- Seat in a foam drone's nose. It carries the satellite receiver and holds the snap-on nose cap.
- The drone stands nose-up on the ground and cruises lying flat, top face up. The receiver must see the sky in both.
- Datum: floor of the foam recess, square to the nose axis. The recess is a slot shape, 80.2 x 36.2 mm.
- Receiver: 25 x 25 x 8 mm, 13 g. Its lead comes from below with its plug on.
- Cap: two tabs 26 mm wide and 1.4 mm thick, outer faces 33 mm apart across the short way. They end 3 mm above the datum. Each has a window 8 mm wide, from 5.8 to 9.8 mm up.
- The cap should come off by hand, at 8 to 20 N.
- The mould should open straight, without moving cores.
- Sun and dust. 3,000 a year.

A 45-degree ramp settles the receiver's view: it faces halfway between the nose and the top, so neither attitude turns it away from the sky. The ramp is 26 mm wide for the 25 mm module, and hollow underneath to keep its wall at 1.2 mm.

Round it stands a shallow tray, 80 x 36 mm and 12.5 mm deep, that bonds into the foam. ASA stands the sun, and injection moulding gives the snap its accuracy.

Each long wall has a barb 7 mm wide that reaches 0.6 mm into the tab's window. Its holding face slopes by 35 degrees, so a firm pull cams the tab off. I expect about 12 N, to be tested. An opening in the floor beneath each barb lets the mould form that face while still opening straight.

Two 18 mm holes flank the ramp, and the receiver's lead passes through one with its plug on.

CAD program (OpenSCAD, mm):

```openscad
// Nose ring. The nose points to +z and the drone's top face to -y. The brief's datum is at z = 418.5, the ring's underside.

$fn = 96;
eps = 0.01;

TOP = -1; // the two faces, as ways along y
BELLY = 1;
DRAFT = 0.75;
RING_DRAFT = 0.6;
CORNER_R = 0.6;
CORNER_FN = 24;
WALL = 1.2;
PLAY = 0.15; // between mouldings that slide together
RING_W = 80;
RING_H = 36;
RING_FROM = 418.5;
RING_TO = 431;
TAB_HOLE = [8, 424.3, 428.3];
BARB = 0.6;
BARB_RAMP = 35; // of the barb's holding face: the cap pulls off with about 12 N
RAMP_W = 26;
RAMP_Y = -7;
RAMP_ANGLE = 45;
RING_HOLE_X = 25;
RING_HOLE_D = 18;

floor_z = RING_FROM + WALL;
inside = RING_H / 2 - WALL;
width = TAB_HOLE[0];
low = TAB_HOLE[1];
high = TAB_HOLE[2];
run = RAMP_W * cos(RAMP_ANGLE);

// Fillet between the floor and a drafted wall: [distance from the wall's foot, height]
foot_w = CORNER_R * (1 - sin(DRAFT)) / cos(DRAFT);
foot_steps = CORNER_FN / 4;
foot = [for (i = [0 : foot_steps])
    let (a = 270 - i * (90 - DRAFT) / foot_steps)
    [foot_w + CORNER_R * cos(a), CORNER_R + CORNER_R * sin(a)]];

// These points and their mirror images about x = 0, in order round an outline.
function both(points) = concat(
    points,
    [for (i = [len(points) - 1 : -1 : 0]) [-points[i][0], points[i][1]]]
);

// Hull of two copies of a round end, for an oval along x.
module oval_ends() {
    hull()
        for (side = [-1, 1])
            translate([side * (RING_W - RING_H) / 2, 0, 0])
                children();
}

module shell() {
    height = RING_TO - RING_FROM;
    depth = RING_TO - floor_z + eps;
    difference() {
        translate([0, 0, RING_FROM])
            oval_ends()
                cylinder(h = height, r1 = RING_H / 2, r2 = RING_H / 2 - height * tan(RING_DRAFT));
        translate([0, 0, floor_z])
            oval_ends()
                rotate_extrude()
                    polygon(concat(
                        [[0, 0]],
                        [for (p = foot) [inside - p[0], p[1]]],
                        [[inside + depth * tan(DRAFT), depth], [0, depth]]
                    ));
    }
}

// The receiver's ramp on the ring's floor, with fillets at its foot.
module ramp() {
    half = RAMP_W / 2 - WALL * tan(DRAFT);
    back = RAMP_Y + run - WALL * tan(DRAFT);
    peak = (back - RAMP_Y) / (1 / tan(RAMP_ANGLE) + tan(DRAFT));
    translate([0, 0, floor_z])
        intersection() {
            rotate([90, 0, 0])
                linear_extrude(height = 2 * RING_H, center = true)
                    polygon(both(concat(
                        [[half + foot_w, -eps]],
                        [for (p = foot) [half + p[0], p[1]]],
                        [[half - RAMP_W * tan(DRAFT), RAMP_W]]
                    )));
            rotate([90, 0, 90])
                linear_extrude(height = 2 * RAMP_W, center = true)
                    polygon(concat(
                        [[back + foot_w, -eps]],
                        [for (p = foot) [back + p[0], p[1]]],
                        [[back - peak * tan(DRAFT), peak],
                         [RAMP_Y - eps / tan(RAMP_ANGLE), -eps]]
                    ));
        }
}

// The hollow under the ramp, with rounded inside corners.
module ramp_hollow() {
    start = -2 * WALL;
    inset = WALL + CORNER_R / cos(DRAFT);
    slope_y = RAMP_Y + (WALL + CORNER_R) / sin(RAMP_ANGLE);
    back_y = RAMP_Y + run - inset;
    peak = (back_y + start * tan(DRAFT) - slope_y) / (1 / tan(RAMP_ANGLE) + tan(DRAFT));
    half = RAMP_W / 2 - inset;
    translate([0, 0, floor_z])
        hull()
            for (side = [-1, 1]) {
                translate([side * half, slope_y + start / tan(RAMP_ANGLE), start])
                    sphere(r = CORNER_R, $fn = CORNER_FN);
                translate([side * half, back_y, start])
                    sphere(r = CORNER_R, $fn = CORNER_FN);
                translate([side * (half - (peak - start) * tan(DRAFT)), slope_y + peak / tan(RAMP_ANGLE), peak])
                    sphere(r = CORNER_R, $fn = CORNER_FN);
            }
}

module barb() {
    tip = inside - 0.3 - BARB;
    under = low + PLAY;
    rotate([90, 0, 90])
        linear_extrude(height = width - 1, center = true)
            polygon([
                [inside + 0.5, under - 0.8 * tan(BARB_RAMP)],
                [inside + 0.5, high + 0.4],
                [tip, low + 1.4],
                [tip, under + BARB * tan(BARB_RAMP)]
            ]);
}

module barb_windows() {
    from = RING_FROM - 1;
    depth = floor_z + CORNER_R + 0.2 - from;
    size = [width + 0.2, 2.2];
    grow = 2 * depth * tan(2 * DRAFT);
    wide = [size[0] + grow, size[1] + grow];
    for (side = [TOP, BELLY])
        translate([0, side * (inside - 1), from])
            linear_extrude(height = depth, scale = [size[0] / wide[0], size[1] / wide[1]])
                square(wide, center = true);
}

difference() {
    union() {
        shell();
        ramp();
        barb();
        mirror([0, 1, 0]) barb();
    }
    ramp_hollow();
    barb_windows();
    for (side = [-1, 1])
        translate([side * RING_HOLE_X, 0, RING_FROM - eps])
            cylinder(h = RING_TO - RING_FROM + 2 * eps, d = RING_HOLE_D);
}
```
